Please design the rear cover of the robot's elbow. It keeps sparks and knocks off two motors and their plugs, which are sealed themselves but need to lose heat. Datum: the elbow axis, with x forward, y left, z up.

The cover meets a flat casting edge at x = 92. The edge runs from z = -146 to 321 and from y = -104 to 179. M6 threads lie there at (y, z) = (80, -120), (28, -124), (60, 306) and (-56, 307).

Inside, one motor is 130 mm square on the elbow axis and ends at y = 163. The other is 80 mm square, centred on z = 259, and reaches back to x = 14. A cast drum of 128 mm radius round the elbow axis comes out through the right side, as far as y = -100. The lower arm turns past beyond y = -135, and its stop pads beyond y = -109. The cover carries no load but its own weight in fast swings. 1,500 a year.

A shell that only shields can be light, so I mould it in flame-retardant PC-ABS with a 3.5 mm wall. The mould opens along x, and at 1,500 a year it replaces a good deal of hand work on a curved shape.

The shell follows the casting's edge and narrows to the rear, 273 mm deep in all. A notch of 130 mm radius lets the drum out with 2 mm to spare. The four screws lie in open channels, 18 mm wide at the seat and widening by 1° a side, so a long driver reaches them from behind and the mould releases. Their holes are 11 mm, for metal sleeves that take the clamping force; plastic alone would creep under the heads.

Two pairs of 46 × 7 mm slots in the left side let warm air out beside the larger motor. They and the long crease beside them lie across the mould's opening, so a slide forms them from outside. Inside, the crease stands out as a slanting ridge, which would trap the core by about 5 mm, so the core needs a lifter there.

The part in FreeCAD (millimetres):

```python
"""Arm house cover."""

import math

import FreeCAD as App
import Part
from FreeCAD import Vector


def facing_back(x, y=0, z=0):
    """The placement at a point that looks toward -X, with its x along +Y."""
    return App.Placement(Vector(x, y, z), App.Rotation(Vector(0, 1, 0), Vector(0, 0, -1), Vector(-1, 0, 0), "ZXY"))


def polar(radius, angle):
    return radius * math.cos(math.radians(angle)), radius * math.sin(math.radians(angle))


DRAFT = 1.5
PLAY = 0.04
SEAM_X, COVER_WALL, COVER_NOTCH, COVER_SLEEVE = 92, 3.5, 130, 11  # the sleeve's knurl stands 0.15 higher
COVER_ROWS = [(-168, 62, 138, -52, 72, 3, 3, 0), (-162, 28, 178, -76, 108, 3.5, 3.2, 0), (-148, -14, 222, -90, 134, 4, 3.4, 0.02),
              (-128, -62, 264, -96, 152, 4.5, 3.6, 0.06), (-102, -106, 298, -98, 161, 5, 3.8, 0.1), (-66, -134, 313, -99, 166, 5, 3.8, 0.12),
              (0, -143, 318, -101, 169, 5, 3.8, 0.12), (SEAM_X, -146, 321, -104, 172, 5, 3.8, 0.12)]
COVER_BOLTS = ((80, 120), (28, 124), (60, -306), (-56, -307))
CHANNEL, CHANNEL_LENGTH = 18, 230  # the screws lie in channels
VENTS, VENT = ((56, 42), (56, 20), (40, -92), (40, -110)), (46, 7)
CREASE, CREASE_R = [(84, 185, 106), (30, 177, 90), (-40, 175, 70), (-100, 170, 53), (-158, 146, 38)], 13
COVER_HUMP, HUMP_HEIGHT = (facing_back(-150, 10, 114), 112, 92, 26), 31


def rounded_outline(centres, radius, z):
    """The outline that runs at a radius around the centres (x, y), which go counterclockwise."""
    arcs = []
    for i, (x, y) in enumerate(centres):
        x0, y0 = centres[i - 1]
        x1, y1 = centres[(i + 1) % len(centres)]
        before = math.degrees(math.atan2(y - y0, x - x0))
        after = math.degrees(math.atan2(y1 - y, x1 - x))
        start = before - 90
        arcs.append(Part.makeCircle(radius, Vector(x, y, z), Vector(0, 0, 1), start, start + (after - before) % 360))
    edges = []
    for i, arc in enumerate(arcs):
        following = arcs[(i + 1) % len(arcs)]
        edges += [arc, Part.makeLine(arc.valueAt(arc.LastParameter), following.valueAt(following.FirstParameter))]
    return Part.Wire(edges)


def drafted(centres, radius, height, taper, on, edge=0):
    """A pad that tapers from its outline to its height, with rounded edges there."""
    end_radius = radius - height * math.tan(math.radians(taper))
    pad = Part.makeLoft([rounded_outline(centres, radius, 0), rounded_outline(centres, end_radius, height)], True, True)
    if edge:
        top = max(pad.Faces, key=lambda f: f.CenterOfMass.z)
        pad = pad.makeFillet(edge, top.Edges)
    pad.Placement = on
    return pad


def spline(points, first, last):
    """A cubic spline through points at whole parameters, with the first and last derivative given."""
    rows = [(first, 0)]
    for p, q in zip(points, points[2:]):
        a, b = rows[-1]
        rows.append((((q - p) * 3 - a) * (1 / (4 - b)), 1 / (4 - b)))
    slopes = [last]
    for a, b in reversed(rows):
        slopes = [a - slopes[0] * b] + slopes
    before = [p - m * (1 / 3) for p, m in zip(points, slopes)]
    after = [p + m * (1 / 3) for p, m in zip(points, slopes)]
    poles = [points[0], after[0], *(b * 2 - a for b, a in zip(before[1:-1], after)), before[-1], points[-1]]
    curve = Part.BSplineCurve()
    curve.buildFromPolesMultsKnots(poles, [4] + [1] * (len(points) - 2) + [4], [float(i) for i in range(len(points))], False, 3)
    return curve.toShape()


def contour(x, z0, z1, y0, y1, full0, full1, skew, mid):
    """The outline of a sculpted body at x. Both halves lean in from the parting at y = mid; skew makes the +y half fuller below."""
    z, half, edges, spans = (z0 + z1) / 2, (z1 - z0) / 2, [], 18
    for high, power, tilt in ((y1 - mid, full1, skew), (y0 - mid, full0, 0)):
        lean, fine = math.tan(math.radians(2 * DRAFT)) * abs(high), []
        for k in range(401):
            c, s = polar(1, 180 * k / 400)
            size = (abs(c) ** power + abs(s) ** power) ** (-1 / power)
            fine.append(Vector(x, mid + high * s * size * (1 - tilt * c * size), z + (half - lean * s * size) * c * size))
        step = (fine[400 // spans] - fine[0]).Length
        points = [fine[round(400 * k / spans)] for k in range(spans + 1)]
        ways = [Vector(0, way * high, -lean).normalize() * step for way in (1, -1)]
        edges.append(spline(points, *ways))
    return Part.Wire(edges)


def even(rows, count):
    """Rows at even steps, on curves that pass through the given ones and never overshoot them."""
    steps = [math.hypot(b[0] - a[0], max(abs(v - u) for u, v in zip(a[1:5], b[1:5]))) for a, b in zip(rows, rows[1:])]
    rates = [[(v - u) / h for u, v in zip(a, b)] for a, b, h in zip(rows, rows[1:], steps)]
    slopes = [rates[0], *([2 * p * q / (p + q) if p * q > 0 else 0 for p, q in zip(a, b)] for a, b in zip(rates, rates[1:])), rates[-1]]
    run, out = [0], []
    for step in steps:
        run.append(run[-1] + step)
    for i in range(count):
        s = run[-1] * i / (count - 1)
        k = min(sum(r <= s for r in run), len(steps)) - 1
        t, h = (s - run[k]) / steps[k], steps[k]
        out.append([(1 + 2 * t) * (1 - t) ** 2 * a + t * (1 - t) ** 2 * h * p + t * t * (3 - 2 * t) * b + t * t * (t - 1) * h * q
                    for a, b, p, q in zip(rows[k], rows[k + 1], slopes[k], slopes[k + 1])])
    return out


def sculpted(rows, wall=0, mid=0, count=16):
    """A smooth solid through the rows, or with a wall the room inside it, which is shut at the first row and open at the last."""
    rows = even(rows, count)
    if wall:
        rooms = []
        for k, row in enumerate(rows):
            a, b = rows[max(k - 1, 0)], rows[min(k + 1, count - 1)]
            slopes = [(b[i] - a[i]) / (b[0] - a[0]) for i in range(1, 5)]
            shift = wall if k == 0 else wall * math.sin(math.atan(sum(map(abs, slopes)) / 4)) + 0.5
            rooms.append([row[0] + shift, *(row[i + 1] + s * shift + (-1) ** i * wall * math.hypot(1, s) for i, s in enumerate(slopes)), *row[5:]])
        rows = rooms
    return Part.makeLoft([contour(*row, mid) for row in rows], True, False, False, 8)


def cover_body(wall=0):
    """The cover's outside, or with a wall the room under it: hump at the rear, crease on the near side, and four screw channels."""
    on, w, h, r = COVER_HUMP
    centres = [(sx * (w / 2 - r), sy * (h / 2 - r)) for sx, sy in ((1, 1), (-1, 1), (-1, -1), (1, -1))]
    hump = drafted(centres, r - wall, HUMP_HEIGHT - wall, DRAFT, on, edge=10 - wall)
    body = sculpted(COVER_ROWS, wall, count=22).fuse(hump).removeSplitter()

    curve = Part.BSplineCurve()
    curve.interpolate([Vector(*p) for p in CREASE])
    crease = curve.toShape()
    groove = Part.makeCircle(CREASE_R + wall, Vector(*CREASE[0]), crease.tangentAt(crease.FirstParameter))
    body = body.cut(Part.Wire(crease).makePipeShell([Part.Wire(groove)], True, False))

    depth = COVER_WALL - 1.5 * wall
    radius = CHANNEL / 2 + wall + depth * math.tan(math.radians(1))
    for x, y in COVER_BOLTS:
        ends = [(x, y), (x, y + math.copysign(40, y))]
        body = body.cut(drafted(ends, radius, CHANNEL_LENGTH - depth, -1, facing_back(SEAM_X - depth)))
    return body


def cover_notch():
    """The way for the elbow drum, open toward the seam."""
    def at(x, z):
        return Vector(x, -10, z)

    (x0, z0), (x1, z1) = polar(COVER_NOTCH, 91), polar(COVER_NOTCH, 269)
    dx, dz = polar(120, 1)
    arc = Part.Arc(at(x0, z0), at(-COVER_NOTCH, 0), at(x1, z1)).toShape()
    sides = Part.makePolygon([at(x1, z1), at(x1 + dx, z1 - dz), at(x0 + dx, z0 + dz), at(x0, z0)])
    return Part.Face(Part.Wire([arc] + sides.Edges)).extrude(Vector(0, -120, 0))


def cover_vents():
    length, width = VENT
    ends = [(-(length - width) / 2, 0), ((length - width) / 2, 0)]
    turn = App.Rotation(Vector(1, 0, 0), 90)
    return [drafted(ends, width / 2, 62, 0.6, App.Placement(Vector(x, 190, z), turn)) for x, z in VENTS]


cover = cover_body().cut(cover_body(COVER_WALL))
cover = cover.cut(cover_notch())
for vent in cover_vents():
    cover = cover.cut(vent)
for x, y in COVER_BOLTS:
    cover = cover.cut(Part.makeCylinder((COVER_SLEEVE - PLAY) / 2, COVER_WALL, Vector(SEAM_X - COVER_WALL, x, -y), Vector(1, 0, 0)))

result = cover
Part.show(result)
```
